- Carries the last reducer and its motor in a robot's wrist, as one unit that goes in from the front.
- Datum: the wrist body's front face, forward positive.
- Wrist body: 64 mm bore, 13.5 mm deep, then a cast opening of 60 mm to 19.5 mm depth. Twelve M3 threads and a 3 mm dowel on 80 mm: one thread at the top, the dowel 45° to its left, seen from the front.
- Reducer: 23.5 mm long, foot 54 mm across with a 30 mm pilot and eight M3 threads on 44 mm, with a 3 mm dowel on the same circle, at the right seen from the front, midway between two threads. From 13.5 mm above its foot it is 70 mm across and turns. Its front must end 13 mm ahead of the datum. A 72 mm tool disc lies on that front and turns with it.
- Motor directly behind: 30 mm pilot, two M4 screws on 46 mm (upper left and lower right, seen from the front), flat flange.
- The dowel's place should also serve as a zero mark.
- Loads: 29 N m bending about the wrist's hinge and, with the wrist bent square, 44 N m across it; 23 N m twist.
- Coolant reaches the front joint. 1,200 a year.

The reducer's length and its front face put its foot 10.5 mm behind the datum. The ring becomes a stepped cup with a 7 mm floor: reducer on one side, motor on the other, both centred in the same 30 mm bore. One turned part thus lines up shaft and gear.

The reducer's M3 heads are sunk 3.2 mm into the floor's back, so the motor's flange lies flat over them. The motor's M4 threads go through the same floor.

In front the cup opens to 73 mm, 1.5 mm clear of the reducer's turning part and 0.5 mm clear of the tool disc. With 88 mm outside, the M3 holes on 80 mm keep only 1.8 mm of metal inside and 2.3 mm outside. I prefer such webs in steel, so it is C45, nickel plated.

An O-ring in the 64 mm spigot seals the joint with the wrist body. Behind it the cup narrows to 56 mm to clear the rough casting. The dowel's hole runs right through, and its mouth is the zero mark.

The cup itself is open to coolant, which would creep under a dry reducer's foot and through the floor's holes to the motor. Outside the motor's threads the foot covers only 2 mm of floor, too little for an O-ring's groove. So I set the foot in a thin film of coolant-proof flange sealant, unbroken outside the holes and kept off the 30 mm pilot. It must be renewed whenever the reducer comes out.

CAD program (CadQuery, mm):

```python
"""Wrist ring."""

import math
import cadquery as cq

WRIST_FACE = -50
WRIST_RING_D = 88
WRIST_RING_HIGH = 13
DISC_D = 72
CLEARANCE = {2.5: 2.9, 3: 3.4, 4: 4.5, 5: 5.5, 6: 6.6, 8: 9, 10: 11}
HEAD = {2.5: 4.5, 3: 5.5, 4: 7, 5: 8.5, 6: 10, 8: 13}
DOWEL = {3: 3, 4: 4, 5: 5, 6: 5, 8: 6}  # the pin that clocks a circle of such screws
PLAY = 0.03
UNDER = 0.02
LEAD_IN = 0.5
M100_BOLTS = (2, 46, 4)  # count, pcd, m
J6_GEAR_FIXED_D, J6_GEAR_PILOT, J6_GEAR_STEP, J6_GEAR_LONG = 54, 30, 13.5, 23.5
J6_GEAR_BOLTS = (8, 44, 3)
MARK_D = 3
J6_MARK_ANGLE = 135
WRIST_BOLTS, J6_PILOT, J6_FLOOR = (12, 80, 3), 64, 7
J6_SEAT = WRIST_FACE - WRIST_RING_HIGH + J6_GEAR_LONG


def polar(radius, angle):
    return (radius * math.cos(math.radians(angle)), radius * math.sin(math.radians(angle)))


SEAL_GROOVE = {2: (1.55, 2.7), 1.5: (1.15, 2.1)}  # O-ring cord: depth and width of its groove


def eased(profile):
    """A profile whose corners (radius, z, chamfer) are chamfered."""
    out = []
    for k, (r, z, *size) in enumerate(profile):
        if not size:
            out.append((r, z))
            continue
        for other in (profile[k - 1], profile[(k + 1) % len(profile)]):
            step = size[0] / math.dist((r, z), other[:2])
            out.append((r + (other[0] - r) * step, z + (other[1] - z) * step))
    return out


def ring_groove(d, z, cord):
    """The four corners of an O-ring's groove in an outside diameter, from below."""
    deep, wide = SEAL_GROOVE[cord]
    return [(d / 2, z - wide / 2), (d / 2 - deep, z - wide / 2), (d / 2 - deep, z + wide / 2), (d / 2, z + wide / 2)]


def wrist_ring():
    """The bright ring at the wrist; it carries the J6 reducer and motor. Origin: the face that lies on the wrist body; z points forward, y up."""
    c, pilot, seat, room = LEAD_IN, J6_PILOT - PLAY, WRIST_FACE - J6_SEAT, (DISC_D + 1) / 2
    low, step = seat - J6_FLOOR, seat + J6_GEAR_STEP - 0.5
    # The reducer's foot is set in flange sealant, which keeps coolant out of the floor's holes.
    profile = [
        (J6_GEAR_PILOT / 2, low, c),
        (pilot / 2 - 4, low, 0.8),
        (pilot / 2 - 4, seat - 2),
        (pilot / 2, seat - 2, 0.8),
        *ring_groove(pilot, -7, 1.5),
        (pilot / 2, 0),
        (WRIST_RING_D / 2, 0, c),
        (WRIST_RING_D / 2, WRIST_RING_HIGH, c),
        (room, WRIST_RING_HIGH, 0.3),
        (room, step),
        (J6_GEAR_FIXED_D / 2 + 0.5, step, 0.3),
        (J6_GEAR_FIXED_D / 2 + 0.5, seat),
        (J6_GEAR_PILOT / 2, seat, c),
    ]
    ring = cq.Workplane("XZ").polyline(eased(profile)).close().revolve(360, (0, 0, 0), (0, 1, 0))

    front = cq.Workplane("XY", origin=(0, 0, WRIST_RING_HIGH))
    back = cq.Workplane(cq.Plane(origin=(0, 0, low), xDir=(1, 0, 0), normal=(0, 0, -1)))
    wrist_count, wrist_pcd, wrist_m = WRIST_BOLTS
    gear_count, gear_pcd, gear_m = J6_GEAR_BOLTS
    motor_count, motor_pcd, motor_m = M100_BOLTS
    return (
        ring.copyWorkplane(front)
        # screws into the wrist body
        .polarArray(wrist_pcd / 2, 0, 360, wrist_count)
        .hole(CLEARANCE[wrist_m])
        # hole of the dowel, whose mouth is the J6 zero mark
        .pushPoints([polar(wrist_pcd / 2, J6_MARK_ANGLE)])
        .hole(MARK_D)
        .copyWorkplane(back)
        # reducer screws
        .polarArray(gear_pcd / 2, 180 / gear_count, 360, gear_count)
        .cboreHole(CLEARANCE[gear_m], HEAD[gear_m] + 0.5, 3.2)
        # reducer dowel
        .pushPoints([(gear_pcd / 2, 0)])
        .hole(DOWEL[gear_m] - UNDER)
        # motor screws
        .polarArray(motor_pcd / 2, 45, 360, motor_count)
        .hole(motor_m)
    )


result = wrist_ring()
```
